Parallel links carry the brush deck and the squeegee of a floor scrubber, and each pair of links turns on one cross pin. The pin passes through reamed 8 mm holes in two plates, at most 4.76 mm thick, whose outer faces are 90 mm apart; outside each plate runs a link with an 8 mm polymer bush, the links' middles being 97.2 mm apart and their outer faces 101.9 mm. If the deck strikes an obstacle at the floor, the wheels' full push of 460 N acts 165 mm below the upper of two pins that stand 50 mm apart, so the lower pin may see 1,520 N, shared by its two ends; it lives in dirty water, must come out for service from either side, and is needed 3,200 times a year.

A headless pin can be driven out either way, so both ends are alike: a groove of 6 mm diameter for a standard retaining clip, then a chamfered tip. The deck's lower pin has a gear motor 25 mm beyond each end, so there one motor must come off first. The grooves' inner edges are 102.3 mm apart, which leaves the links 0.2 mm of play on each side. Overall length is 109.3 mm.

The diameter is 7.94 mm, to slide in the reamed holes and turn in the bushes. Each link's middle lies 3.6 mm outside its plate and 6 mm from the plate's middle, so 760 N bends the pin with 4.6 Nm, or 93 MPa; stainless 303 yields at about 190 MPa even when soft. The grooves lie outside the links and carry only side force.

At 3,200 a year it must be quick to make. Bright bar of stainless 303 already has a good surface, so the lathe only cuts the grooves, chamfers and length. The steel needs no coating, which would wear off in the bushes.

The part in FreeCAD (millimetres):

```python
"""Link pin."""

import FreeCAD as App
import Part
from FreeCAD import Vector

THICK = 4.76
CHEEK_X = 45
PIN_D = 8
BUSH_FLANGE = 1
LINK_X = CHEEK_X + 0.2 + BUSH_FLANGE
PIN_GRIP = 2 * (LINK_X + THICK + 0.2)
PIN_GROOVE = 6
GROOVE_W = 0.75
PIN_TIP = 3.5


def revolved(*profile):
    """Revolves an outline of (radius, z) about the z axis."""
    points = [Vector(r, 0, z) for r, z in profile]
    section = Part.Face(Part.makePolygon(points + points[:1]))
    return section.revolve(Vector(0, 0, 0), Vector(0, 0, 1), 360)


def pin_end(d, z, groove):
    """The outline of a pin's end, with the groove for a clip of DIN 6799."""
    r = d / 2 - 0.03
    return [(r, z), (groove / 2, z), (groove / 2, z + GROOVE_W), (r, z + GROOVE_W), (r, z + PIN_TIP - 1), (r - 0.6, z + PIN_TIP), (0, z + PIN_TIP)]


end = pin_end(PIN_D, PIN_GRIP / 2, PIN_GROOVE)

result = revolved(*[(r, -z) for r, z in reversed(end)], *end)
Part.show(result)
```
